This disposable tip carries 0.1 to 10 µL of sample below a hand pipette, whose rigid cone is 3.1 mm across at its end, widens 0.07 mm per mm and seats 5 mm below the tip's top face, where the standard socket is 3.4 mm across and narrows at the same rate for 8 mm; the tip must seal on it, go on with 50 N at most and come off with 5 to 45 N from a sleeve of under 5.9 mm bore pressing on that face. Before use it hangs in a 4.0 mm rack hole whose deck takes the mounting force, reaching 20 to 27 mm below it, and its delivery end may be 1.0 mm across at most. Fills of 2 and 10 µL must be readable through the wall, it meets ethanol, bleach and 121 °C steam, and 50 million are needed a year.

Sealing on a rigid cone calls for a wall that stretches, and reading the fill calls for a clear one. Polypropylene does both and stands steam and ethanol; at this volume it is injection moulded.

Only a narrow ring, 3.135 mm across and 3.5 mm down, touches the seated cone. It presses by 0.07 mm, for an estimated 38 N on and 26 N off, to be tested; a tight ring with high friction could exceed both limits. The wall behind it is 0.8 mm thick to act as the spring. A groove above the ring holds the moulding on its core.

The hub ends in a flat 4.5 mm shoulder that cannot pass the rack hole, and a 5.9 mm rim meets the sleeve. Below, the barrel thins to 0.25 mm of wall round a 0.4 mm orifice. Small outside steps at 5.3 and 12.2 mm from the nose mark 2.0 and 9.9 µL. All outside diameters grow towards the rim, so the cavity pulls straight off.

The model, in build123d:

```python
"""Tip, nose down: heights run up from the nose at 0 to the top face at LENGTH, depths run down from the top face."""

from build123d import *

LENGTH = 31
RIM_D, RIM_T = 5.9, 0.3  # the ejector bears on the rim
FLARE_H = 1.8  # the hub flares out to the rim, round the funnel
HUB_TOP_D, HUB_END_D, HUB_H = 4.85, 4.5, 6.7
SEAM_Z, SEAM_D, SEAM_STEP = 26.6, 4.65, 0.02  # fine line round the hub, where two inserts of the cavity meet
RIBS, RIB_W, RIB_TOP_D, RIB_END_D = 6, 0.7, 5.7, 4.7
BARREL_D = 3.6  # hangs in the rack's 4.0 hole, with the shoulder on the deck
ROOT_R = 0.15  # under the shoulder
UPPER_MARK_Z, UPPER_MARK_D = 12.2, 2.05  # 10 µL
LOWER_MARK_Z, LOWER_MARK_D = 5.3, 1.45
MARK_STEP = 0.05
NOSE_D = 0.9
MOUTH_D = 4.6
SOCKET_D, SOCKET_TAPER, SOCKET_DEPTH = 3.4, 0.07, 8  # taper of the standard socket
CONE_D, SEAT_DEPTH = 3.1, 5  # the end of the pipette's cone, and where it seats
GUIDE_RELIEF = 0.03  # a side, off the taper: the band under the funnel just clears the seated cone and keeps the tip from rocking
GROOVE_DEPTH, GROOVE_W, GROOVE_CUT = 2.5, 1, 0.08  # keeps the tip on the mould's core
RING_W, RING_LAND, RING_PRESS = 1, 0.2, 0.07  # sealing ring under the groove; its land presses so much on the seated cone's diameter
RELIEF, RELIEF_DEPTH, STOP_DEPTH = 0.04, 5.5, 6  # under the ring the wall clears the cone, then closes to the taper as a soft stop
NOSE_WALL, UPPER_WALL = 0.25, 0.3  # up to the lower mark, and at the upper one
RIM_Z = LENGTH - RIM_T
FLARE_Z = LENGTH - FLARE_H
SHOULDER_Z = LENGTH - HUB_H
ORIFICE_D = NOSE_D - 2 * NOSE_WALL
RING_DEPTH = GROOVE_DEPTH + (GROOVE_W + RING_W) / 2
RING_D = CONE_D + SOCKET_TAPER * (SEAT_DEPTH - RING_DEPTH) - RING_PRESS  # the cone's end passes it, and the cone's flank wedges in it
RING_RISE = (SOCKET_D - SOCKET_TAPER * RING_DEPTH - RING_D) / 2


def socket(depth, out=0):
    """Radius and height of the socket's taper at a depth below the rim."""
    return (SOCKET_D - SOCKET_TAPER * depth) / 2 + out, LENGTH - depth


def make_body():
    """The outside of the tip, solid: stepped barrel, ribbed hub and rim."""
    root = Vector(BARREL_D / 2, SHOULDER_Z)
    with BuildPart() as body:
        with BuildSketch(Plane.XZ) as outline:
            with BuildLine():
                Polyline(
                    (0, 0), (NOSE_D / 2, 0),
                    (LOWER_MARK_D / 2, LOWER_MARK_Z), (LOWER_MARK_D / 2 + MARK_STEP, LOWER_MARK_Z),
                    (UPPER_MARK_D / 2, UPPER_MARK_Z), (UPPER_MARK_D / 2 + MARK_STEP, UPPER_MARK_Z),
                    root, (HUB_END_D / 2, SHOULDER_Z),
                    (SEAM_D / 2, SEAM_Z), (SEAM_D / 2 + SEAM_STEP, SEAM_Z), (HUB_TOP_D / 2, FLARE_Z),
                    (RIM_D / 2, RIM_Z), (RIM_D / 2, LENGTH), (0, LENGTH), close=True)
            make_face()
            fillet(outline.vertices().sort_by_distance(root)[0], ROOT_R)
        revolve(axis=Axis.Z)

        # Round ribs rise from the shoulder, step out at the seam and run out to points in the flare
        foot = Vector(0, (RIB_END_D - RIB_W) / 2, SHOULDER_Z)
        run = Vector(0, (RIB_TOP_D - RIB_END_D) / 2, RIM_Z - SHOULDER_Z)
        with BuildPart(mode=Mode.PRIVATE) as rib:
            for low, high, step in (SHOULDER_Z, SEAM_Z, 0), (SEAM_Z, RIM_Z, SEAM_STEP):
                with BuildSketch(Plane(foot + run * (low - SHOULDER_Z) / run.Z)):
                    Circle(RIB_W / 2 + step)
                extrude(amount=run.length * (high - low) / run.Z, dir=run.normalized())
        with PolarLocations(0, RIBS):
            add(rib)
    return body.part


def make_bore():
    """The passage: funnel, socket with guide band, groove, sealing ring and relief, and the smooth taper to the orifice."""
    with BuildPart() as bore:
        with BuildSketch(Plane.XZ):
            with BuildLine():
                groove = ThreePointArc(socket(GROOVE_DEPTH - GROOVE_W / 2, GUIDE_RELIEF), socket(GROOVE_DEPTH, GROOVE_CUT), socket(GROOVE_DEPTH + GROOVE_W / 2, RELIEF))
                land = Line(socket(RING_DEPTH - RING_LAND / 2, -RING_RISE), socket(RING_DEPTH + RING_LAND / 2, -RING_RISE))
                TangentArc(land @ 0, groove @ 1, tangent=-(land % 0))
                flank = TangentArc(land @ 1, socket(RING_DEPTH + RING_W / 2, RELIEF), tangent=land % 1)
                Polyline(
                    flank @ 1, socket(RELIEF_DEPTH, RELIEF), socket(STOP_DEPTH), socket(SOCKET_DEPTH),
                    (UPPER_MARK_D / 2 - UPPER_WALL, UPPER_MARK_Z), (LOWER_MARK_D / 2 - NOSE_WALL, LOWER_MARK_Z), (ORIFICE_D / 2, 0),
                    (0, 0), (0, LENGTH), (MOUTH_D / 2, LENGTH), socket(FLARE_H, GUIDE_RELIEF), groove @ 0)
            make_face()
        revolve(axis=Axis.Z)
    return bore.part


with BuildPart() as tip:
    add(make_body())
    add(make_bore(), mode=Mode.SUBTRACT)

result = tip.part
```
